- Screw-on piece for the rear end of a travelling bridge's saddle. It makes the bridge meet its end damper and limit sensor sooner, so that two sets of optics facing each other can't touch.
- Without it, the optics' mounting faces come within 162 mm when the damper is squeezed. The optics fill 230 mm; keep at least 3 mm between them.
- Saddle: two M5 threads 60 mm apart, 11 mm deep. Midway between them and level with them is the datum.
- Damper: 28 mm across, to one side of the datum, by 9.5 mm on the right saddle and 10.5 mm on the left. Sensor: 8 mm across, to the other side, by 17.5 mm on the right and 16.5 mm on the left. One piece serves both.
- Force: 3.9 kN from the damper.
- When not in use, it is screwed under a stone, into threads of the same spacing.
- 24 a year.

Length is the function here: 230 + 4 − 162 = 72 mm. The block is milled from 6061 bar, standing on its end, and anodised.

Its face is 76 x 28 mm, so the damper's full 28 mm lands on it and the sensor sees solid metal. Over that section, 3.9 kN is under 2 MPa.

The two screw holes keep the saddle's 60 mm spacing, which puts their 10 mm counterbores just outside the damper's edge. The counterbores are 22 mm deep, so an M5 x 60 passes 50 mm of block and enters the thread by 10 mm. The heads lie well below the face, and the damper can't reach them. The same screws serve for stowing.

The model, in FreeCAD:

```python
"""Striker."""

import FreeCAD as App
import Part
from FreeCAD import Vector

SIDES = (-1, 1)
M5_CLEAR = 5.5  # ISO 273 medium
M5_SINK = 10
BRIDGE_DAMPER_STROKE = 12
GUARD_PITCH = 60
STRIKER_LENGTH, STRIKER_SUNK = 60 + BRIDGE_DAMPER_STROKE, 22  # for optics 150 and 80 deep
STRIKER_W = 76
STRIKER_H = 28

STRIKER_SCREWS = [(s * GUARD_PITCH / 2, 0) for s in SIDES]


def clear(points, top, depth, sunk):
    """Clearance holes for M5 screws, counterbored from the top."""
    holes = []
    for x, y in points:
        holes.append(Part.makeCylinder(M5_CLEAR / 2, depth, Vector(x, y, top - depth)))
        holes.append(Part.makeCylinder(M5_SINK / 2, sunk, Vector(x, y, top - sunk)))
    return holes


def striker_block(length, sunk):
    block = Part.makeBox(STRIKER_W, STRIKER_H, length, Vector(-STRIKER_W / 2, -STRIKER_H / 2, 0))
    upright = [e for e in block.Edges if e.BoundBox.ZLength > length / 2]
    block = block.makeFillet(2, upright)
    return block.cut(clear(STRIKER_SCREWS, length, length, sunk)).removeSplitter()


result = striker_block(STRIKER_LENGTH, STRIKER_SUNK)
Part.show(result)
```
